A folded steel game-controller case, 425 x 218 mm outside, is open underneath and needs closing with something that can come off for repairs. Measured from the case's centre, seen from above, its two long flanges offer M4 threads at (±170, ±96) and (-20, ±96) mm, and a 7 mm hex post with an M4 thread ends level with them at (57.5, 14.25) mm. When a player leans on the buttons, the post can press down with 400 N while the stick stands on a table with a soft pad between; the part should weigh less than 1 kg, and 3,000 are needed a year.

A flat sheet is enough, because on a table it is backed: the soft pad gives a little, and then the head of the post's screw rests on the table. The post bears on about 23 mm² round the screw hole, so 400 N gives 400 / 23 = 17 MPa, which is little for steel.

The weight limit sets the thickness. In 1.21 mm DC01 the plate weighs 0.87 kg; in 1.9 mm it would weigh about 1.36 kg.

It measures 423.1 x 216.1 mm, so its edge lies 0.95 mm inside the case all round and can't catch on clothes. The corners are rounded to 3 mm for the same reason. The seven holes are 5 mm for M4 screws, which takes up errors between the folded flanges and the post.

It is laser cut with no bends, then powder coated against damp hands.

The model, in CadQuery:

```python
"""Bottom plate."""

import cadquery as cq

WIDTH, DEPTH = 425, 218
STEEL, THIN_STEEL = 1.9, 1.21  # the case's steel, 14 gauge, and this plate's, 18 gauge
COVER_R = 3
M4_LOOSE = 5
FLANGE_SCREWS = [(x, y) for y in (-96, 96) for x in (-170, -20, 170)]  # into the case's two long flanges
UPPER_ROW = [(9.5, 21.5), (42, 31), (75.5, 31.5), (109.5, 26.5)]
BLACK_BUTTONS = UPPER_ROW + [(x - 2.5, y - 34) for x, y in UPPER_ROW]
POST_XY = tuple((a + b) / 2 for a, b in zip(BLACK_BUTTONS[1], BLACK_BUTTONS[6]))  # amid the four middle buttons
BOTTOM_SCREWS = FLANGE_SCREWS + [POST_XY]

result = (
    cq.Workplane("XY")
    .box(WIDTH - STEEL, DEPTH - STEEL, THIN_STEEL, centered=(True, True, False))
    .edges("|Z")
    .fillet(COVER_R)
    .faces(">Z")
    .workplane(origin=(0, 0, 0))
    .pushPoints(BOTTOM_SCREWS)
    .hole(M4_LOOSE)
)
```
